The top shell of a ball-shaped pet robot, 60,000 a year. Datum: floor z = 0, face towards -y, ball centre 52.5 high.
- Continues the 58 mm radius ball in front; ends behind in an overhanging lip, at most 60 from the centre.
- Meets the visor, then the rear panel, along a line from y -3.5, z 71 (rounded to 6), rising 41° forwards and 27.5° rearwards. The visor's tongue inside has a 55.85 radius.
- Held by 2 mm thread-forming screws from below: posts at x ±26.3, y 10.5 and 29, seat z 91.
- Carries a button board (top z 101, screws ±11.5, -8), wand socket (z 101.3, ±8.2, 30.75), rear panel (z 94, ±13, 42.5) and a 22 x 7 antenna at x -17, y 25.
- Passes a 14.4 button at y -10, sound to a microphone at y 7 (its rubber boot reaches z 104.5 when free, and is to be squeezed by 0.6), and a wand with a 4.2 head and a neck under 3, entering at y 35 and sliding to 26.5.
- Takes 100 N on top.

This is a visible shell that also carries everything under the crown, so it is moulded in PC-ABS with a 2 mm wall. Its lowest point, at about 72, is above the ball's centre at 52.5, so the shell opens downwards without an undercut. All bosses, holes and the antenna's rib follow the same direction. That rib is 0.9 mm thick at its tip and 1.1 at the root, 55% of the wall. With 1.4 at the tip it would be 1.6 at the root, 80% of the wall, and likely to show as a sink line outside. The antenna's face is at x -17.

From just ahead of the crown the ball runs out on a 170 mm radius to form the lip. The lip is trimmed 57.4 mm from the centre, which leaves a small land instead of a feather edge.

Ten bosses, 4.2 mm across at the tip, end at the heights of their neighbours and have cored pilot holes. The four at z 91 tie the shell to the posts below. A paw's 100 N on the crown, at y 0, falls 10.5 mm ahead of the front pair. Without help from the visor's edge, the front pair presses on its posts with 100 x 29 / 18.5 = 157 N, about 8 MPa at the tips, and the rear pair's screws hold the shell down with 57 N, 28 N each or about 1 MPa on 4 mm of thread. PC-ABS bears both easily. The button's hole is 14.8 mm, 0.2 clear all round, with a chamfer for the fingertip. Three 1 mm holes lead through a short duct to the microphone. The wand's keyhole is 4.6 mm at its entry and 3 mm along the slot, so the head cannot lift out once it has slid forwards.

CAD program (build123d, mm):

```python
"""Cap."""

from functools import cache
from math import acos, cos, degrees, radians, sin, sqrt, tan
from build123d import *

BALL_R, BALL_Z, WALL = 58, 52.5, 2
DRAFT = 0.6
NOTCH_Y, NOTCH_Z, NOTCH_R = -3.5, 71, 6  # the cap's point on each side
BROW_SLOPE, LIP_SLOPE = 41, 27.5
TAIL_R, TAIL_FROM, LIP_REACH = 170, 3.5, 57.4  # the cap leaves the ball 3.5 degrees ahead of the crown
NAPE_TAB_X = 13
NAPE_TAB_Y = 42.5
NAPE_TAB_Z = 94
BUTTON_Y = -10
BUTTON_D = 14.4
BUTTON_PLAY = 0.2
BUTTON_BOARD_Z = 100
BUTTON_SCREWS = ((11.5, -8), (-11.5, -8))
MIC_Y = 7
MIC_HOLE_D = 1
MIC_HOLE_R = 1.4
BOOT_H = 3.5
BOOT_SQUEEZE = 0.6
KEY_FRONT, KEY_BACK, KEY_SLOT, KEY_D = 26.5, 35, 3, 4.6
WAND_Z = 100
WAND_SCREW_X = 8.2
WAND_WALL = 1.3
WAND_Y = (KEY_FRONT + KEY_BACK) / 2
AERIAL_X = -17
AERIAL_Y = 25
AERIAL_Z = 94
PILOT_D = 1.6
BOSS_D = 4.2
COLUMN_X = 26.3
COLUMN_YS = (10.5, 29)
COLUMN_SEAT = 91
COLUMNS = [(s * COLUMN_X, y) for y in COLUMN_YS for s in (1, -1)]
BOARD_T = 1
CENTRE = Vector(0, 0, BALL_Z)
LOW = (Align.CENTER, Align.CENTER, Align.MIN)


def way(side, up):
    """The direction so many degrees to the left of the face, and above the equator."""
    side, up = radians(side), radians(up)
    return Vector(sin(side) * cos(up), -cos(side) * cos(up), sin(up))


def radial(side, up, roll=0):
    """A frame at the ball's centre whose z points out through the shell."""
    return Plane(CENTRE, way(side + 90, 0), way(side, up)).location * Rot(0, 0, roll)


def post(x, y, root, tip, d, draft=DRAFT):
    """A drafted round post, d across at its tip."""
    grown = d / 2 + abs(tip - root) * tan(radians(draft))
    return Solid.make_cone(grown, d / 2, abs(tip - root), Plane((x, y, root), (1, 0, 0), (0, 0, tip - root)))


def rib(x0, x1, y0, y1, root, tip, corner=0, draft=DRAFT):
    """A drafted rib or block, of these sizes at its tip."""
    grow = abs(tip - root) * tan(radians(draft))
    with BuildPart() as p:
        with BuildSketch(Plane(((x0 + x1) / 2, (y0 + y1) / 2, root), (1, 0, 0), (0, 0, tip - root))) as plan:
            Rectangle(abs(x1 - x0) + 2 * grow, abs(y1 - y0) + 2 * grow)
            if corner:
                fillet(plan.vertices(), corner + grow)
        extrude(amount=abs(tip - root), taper=draft)
    return p.part


def pilot(x, y, mouth, floor, d=PILOT_D, draft=DRAFT):
    """The cored hole for a thread-forming screw, with its lead-in."""
    with BuildPart() as p:
        with BuildSketch(Plane.XZ):
            depth = abs(floor - mouth)
            Polygon((0, -0.1), (d / 2 + 0.4, -0.1), (d / 2 + 0.02, 0.3), (d / 2 + 0.02 - depth * tan(radians(draft)), depth), (0, depth), align=None)
        revolve(axis=Axis.Z)
    return Plane((x, y, mouth), (1, 0, 0), (0, 0, floor - mouth)).location * p.part


def side_cut(corners, blends):
    """A side view drawn right through the robot; blends: radius by corner number."""
    with BuildPart() as p:
        with BuildSketch(Plane.YZ) as view:
            Polygon(*corners, align=None)
            for k, r in blends.items():
                fillet(view.vertices().sort_by_distance((*corners[k], 0))[0], r)
        extrude(amount=80, both=True)
    return p.part


def brow_z(y):
    return NOTCH_Z + abs(y - NOTCH_Y) * tan(radians(BROW_SLOPE if y < NOTCH_Y else LIP_SLOPE))


@cache
def over_lip():
    return side_cut([(-80, brow_z(-80)), (NOTCH_Y, NOTCH_Z), (80, brow_z(80)), (80, 150), (-80, 150)], {1: NOTCH_R})


@cache
def teardrop(inset=0):
    """The cap's body: the ball in front, drawn out behind on a large radius."""
    r, tail = BALL_R - inset, TAIL_R - inset
    out = Vector(-sin(radians(TAIL_FROM)), -cos(radians(TAIL_FROM)))
    end = out * (r - tail) + Vector(60, -sqrt(tail**2 - 60**2))
    with BuildPart() as p:
        with BuildSketch(Plane.YZ.shift_origin(CENTRE)):
            with BuildLine():
                RadiusArc((-r, 0), out * r, -r)
                RadiusArc(out * r, end, -tail)
                Polyline(end, (end.X, 0), (-r, 0))
            make_face()
        revolve(axis=Axis(CENTRE, (0, 1, 0)))
    return p.part


board_top, wand_top = BUTTON_BOARD_Z + BOARD_T, WAND_Z + WAND_WALL
bosses = [(x, y, COLUMN_SEAT) for x, y in COLUMNS] + [(x, y, board_top) for x, y in BUTTON_SCREWS]
bosses += [(s * x, y, z) for x, y, z in ((WAND_SCREW_X, WAND_Y, wand_top), (NAPE_TAB_X, NAPE_TAB_Y, NAPE_TAB_Z)) for s in (1, -1)]
with BuildPart() as inside:
    add([post(x, y, 112, z, BOSS_D) for x, y, z in bosses])
    add(post(0, MIC_Y, 112, board_top + BOOT_H - BOOT_SQUEEZE, 7) - post(0, MIC_Y, 100, 112, 4.8))  # sound duct
    add(rib(AERIAL_X - 0.9, AERIAL_X, AERIAL_Y - 12, AERIAL_Y + 12, 112, AERIAL_Z))  # carries the antenna; thin, against a sink line outside
    add(teardrop(WALL / 2), mode=Mode.INTERSECT)
with BuildPart() as p:
    add(teardrop())
    add(teardrop(WALL), mode=Mode.SUBTRACT)
    add(over_lip(), mode=Mode.INTERSECT)
    add(post(0, 0, 60, 112, 2 * LIP_REACH - 0.2), mode=Mode.INTERSECT)  # a land on the lip's tip
    add(inside.part)
    for x, y, z in bosses:
        ceiling = teardrop(WALL).find_intersection_points(Axis((x, y, z), (0, 0, 1)))
        add(pilot(x, y, z, max(at.Z for at, _ in ceiling) - 0.3), mode=Mode.SUBTRACT)
    with BuildSketch(Plane.XY.offset(104.8)):
        with Locations((0, BUTTON_Y)):
            Circle(BUTTON_D / 2 + BUTTON_PLAY)
        with Locations((0, MIC_Y)), PolarLocations(MIC_HOLE_R, 3, 90):
            Circle(MIC_HOLE_D / 2)
        SlotCenterPoint((0, WAND_Y), (0, KEY_FRONT), KEY_SLOT)  # keyhole for the toy wand
        with Locations((0, KEY_BACK)):
            Circle(KEY_D / 2)
    extrude(amount=8, mode=Mode.SUBTRACT)
    with Locations(radial(0, 90 - degrees(acos(sqrt(1 - (BUTTON_Y / BALL_R) ** 2)))) * Pos(0, 0, BALL_R - 1.2)):  # chamfer round the button
        Cone(BUTTON_D / 2 - 0.2, BUTTON_D / 2 + 1.8, 2, align=LOW, mode=Mode.SUBTRACT)

result = p.part
```
